A drum pump is parked upright on its trolley, held by an arm from the post. This part is the arm's end, which grips the pump's tube.

Requirements:
- The tube is steel, 35 mm in diameter. Its foot, also 35 mm, must pass through lengthwise.
- The arm is a steel flat bar, 10 mm wide and 25 mm high. It meets the part from the post side, centred 8 mm below mid-height.
- Opposite the bar, a hand knob with an M8 stud clamps the tube. Its steel nut is 13 mm across flats and 12 mm high, and is welded to the part, as clamping pushes it outward.
- The pump weighs about 6 kg. With a tug on the hose, allow 150 N along the tube.
- The tube must not rattle when clamped, and its plating varies slightly in thickness.
- 3,000 a year, in an oily workshop.

A round sleeve would have to be bored close to the tube to hold it without rattle. A square tube needs no boring: the knob pushes the pump's tube into the opposite corner, where it bears on two flat walls whatever its exact size.

The collar is sawn from 45 × 45 × 3 mm S235 square tube, 60 mm long. The 39 mm inside lets the 35 mm tube and foot slide through freely.

The stud and the two walls all add friction. At 0.15 they hold 0.36 of the knob's force, so 150 N needs about 415 N, which a hand-tightened M8 gives.

The knob acts on a corner, so that corner is milled 1 mm deep to a flat about 6 mm wide, and drilled 9 mm for the stud. The nut sits on what is left of the flat above and below the hole. The bar is welded to the opposite corner, in line with the clamping force. Zinc plating follows welding.

The part in FreeCAD (millimetres):

```python
"""Collar."""

from math import sqrt

import FreeCAD as App
import Part
from FreeCAD import Vector

STUD_HOLE = 9
COLLAR, COLLAR_WALL, COLLAR_R, COLLAR_L = 45, 3, 5, 60
COLLAR_CORNER = (COLLAR / 2 - COLLAR_R) * sqrt(2) + COLLAR_R - 1  # from the axis to the flat on the knob's corner


def rounded_bar(side, radius):
    bar = Part.makeBox(side, side, COLLAR_L, Vector(-side / 2, -side / 2, -COLLAR_L / 2))
    upright = [e for e in bar.Edges if e.BoundBox.ZLength > COLLAR_L / 2]
    return bar.makeFillet(radius, upright)


bore = rounded_bar(COLLAR - 2 * COLLAR_WALL, COLLAR_R - COLLAR_WALL)
collar = rounded_bar(COLLAR, COLLAR_R).cut(bore)

flat = Vector(COLLAR_CORNER / sqrt(2), COLLAR_CORNER / sqrt(2), 0)
outward = Vector(1, 1, 0)
collar = collar.cut(Part.makeCylinder(8, 5, flat, outward))  # seat of the nut
collar = collar.cut(Part.makeCylinder(STUD_HOLE / 2, 10, flat, -outward))

result = collar.removeSplitter()
Part.show(result)
```
